- Propeller for a racing quadcopter, turning clockwise seen from above. It must lift 8 N at standstill near 25,500 rpm, on about 0.07 N m.
- Speed cap 26,000 rpm. At that speed it must still pull at 32 m/s of forward flight.
- Diameter 127 mm.
- It sits on a motor's flat top, 9.2 mm across. A 1.5 mm pin stands 4.5 mm high on the axis.
- M2 threads in the motor lie 5 mm apart on one line and 6 mm apart on the line across it. Either pair may be used, with M2 × 8 screws whose heads are 3.5 mm across; at least 2.5 mm of screw must enter the motor.
- It strikes gates and turf daily and is thrown away when broken, so it must be tough and cheap.
- 4,000 a year.

Forward speed sets the pitch: 76 mm a turn at 433 turns a second is 33 m/s, only 1 m/s over the 32. The blades still pull there because their sections are cambered by 4% of the chord, and so lift even when they meet the air edge on. Three blades, up to 12.8 mm wide seen from above, supply the area for 8 N within the diameter.

Polycarbonate takes blows that would snap a brittle plastic, and moulding makes a twisted blade cheaply. The tips run at 173 m/s. A blade of constant section would see 1,200 × 173² / 2 = 18 MPa from spinning; these taper outward and see less. Thickness falls from 3.2 mm at the root to 1.2 mm at the tip. A thinner tip would drag less but fill less easily.

The hub is 5 mm thick, so an M2 × 8 screw enters the motor by 3 mm. It is a rounded triangle, 5.6 mm from axis to flat, which carries the heads of either screw pair. The hub has 1 degree of draft and its holes 0.6. The centre hole is 1.55 mm at the foot, close on the pin.

CAD program (CadQuery, mm):

```python
"""Propeller CW."""

import math
import cadquery as cq

M2_CLEAR = 2.2
PROP_HOLES = [(0, 2.5), (0, -2.5), (3, 0), (-3, 0)]  # T-mount, M2, 5 and 6 apart
BLADES, HUB_H, HUB_FLAT, HUB_LOBE_R, HUB_LOBE_TURN, HUB_DRAFT = 3, 5, 5.6, 3.9, 10, 1
PIN_HOLE, HOLE_DRAFT = 1.55, 0.6
MARK_D, MARK_DEPTH, MARK_R = 1.6, 0.2, 4.8
BLADE_CAMBER, BLADE_NOSE = 0.04, 1.5  # the camber as a share of the chord; the round nose's length in thicknesses
BLADE_LAND, BLADE_TAIL, NOSE_LAND = 0.4, 0.25, 0.3
BLADE = [(2.4, 3.8, 3.2, 3.8, 1.1, 3.2), (5.7, 4.3, 4, 4.2, 0.8, 2.6), (9, 4.8, 4.9, 4.5, 0.6, 2), (15, 5.4, 6.4, 5.3, 0.6, 1.6), (21, 5.7, 7.1, 5.9, 0.6, 1.5),
         (27, 5.9, 6.7, 6.1, 1, 1.45), (33, 5.8, 5.6, 6.1, 1.9, 1.4), (39, 5.6, 4.5, 6, 2.9, 1.35), (45, 5.1, 3.8, 5.8, 3.4, 1.3),
         (51, 4.5, 3.2, 5.6, 3.8, 1.2), (57, 3.6, 2.8, 5.3, 3.9, 1.2), (63.4, 2.3, 2.3, 4.9, 4, 1.2)]


def blade_line(row, hand, side):
    """Points from trailing to leading edge on a section's back (side 1), its face (-1) or midway between them (0)."""
    r, lead, trail, lead_z, trail_z, thick = row
    chord, points = lead + trail, []
    for k in range(9):
        t = (1 - math.cos(math.pi * k / 8)) / 2
        tail = BLADE_LAND + (thick - BLADE_LAND) * min(1.5 * t, 1) ** BLADE_TAIL  # thickest a third of the chord behind the nose
        nose = math.sqrt(1 - max(1 - (1 - t) * chord / (BLADE_NOSE * thick), 0) ** 2)
        z = trail_z + (lead_z - trail_z) * t + 4 * BLADE_CAMBER * chord * t * (1 - t)
        points.append(cq.Vector(r, hand * (chord * t - trail), z + side * max(tail * nose, NOSE_LAND) / 2))
    return points


def blade_section(row, hand):
    back, face = blade_line(row, hand, 1), blade_line(row, hand, -1)
    return cq.Wire.assembleEdges([
        cq.Edge.makeSpline(back),
        cq.Edge.makeLine(back[-1], face[-1]),
        cq.Edge.makeSpline(face[::-1]),
        cq.Edge.makeLine(face[0], back[0]),
    ])


def propeller_body(hand):
    blade = cq.Workplane(obj=cq.Solid.makeLoft([blade_section(row, hand) for row in BLADE]))
    body = (
        cq.Workplane("XY")
        .polygon(BLADES, 2 * (HUB_FLAT - HUB_LOBE_R) / math.cos(math.pi / BLADES))
        .offset2D(HUB_LOBE_R)
        .extrude(HUB_H, taper=HUB_DRAFT)
        .rotate((0, 0, 0), (0, 0, 1), hand * HUB_LOBE_TURN)
    )
    for i in range(BLADES):
        body = body.union(blade.rotate((0, 0, 0), (0, 0, 1), i * 360 / BLADES))
    return body


hand = -1

holes = (
    cq.Workplane("XY")
    .circle(PIN_HOLE / 2)
    .pushPoints(PROP_HOLES)
    .circle(M2_CLEAR / 2)
    .extrude(HUB_H + 1, taper=-HOLE_DRAFT)
)
marks = (
    cq.Workplane("XY", origin=(0, 0, HUB_H))
    .polarArray(MARK_R, hand * 2 * HUB_LOBE_TURN, 360, BLADES)
    .circle(MARK_D / 2)
    .extrude(MARK_DEPTH, both=True)
)

result = propeller_body(hand).cut(holes).cut(marks)
```
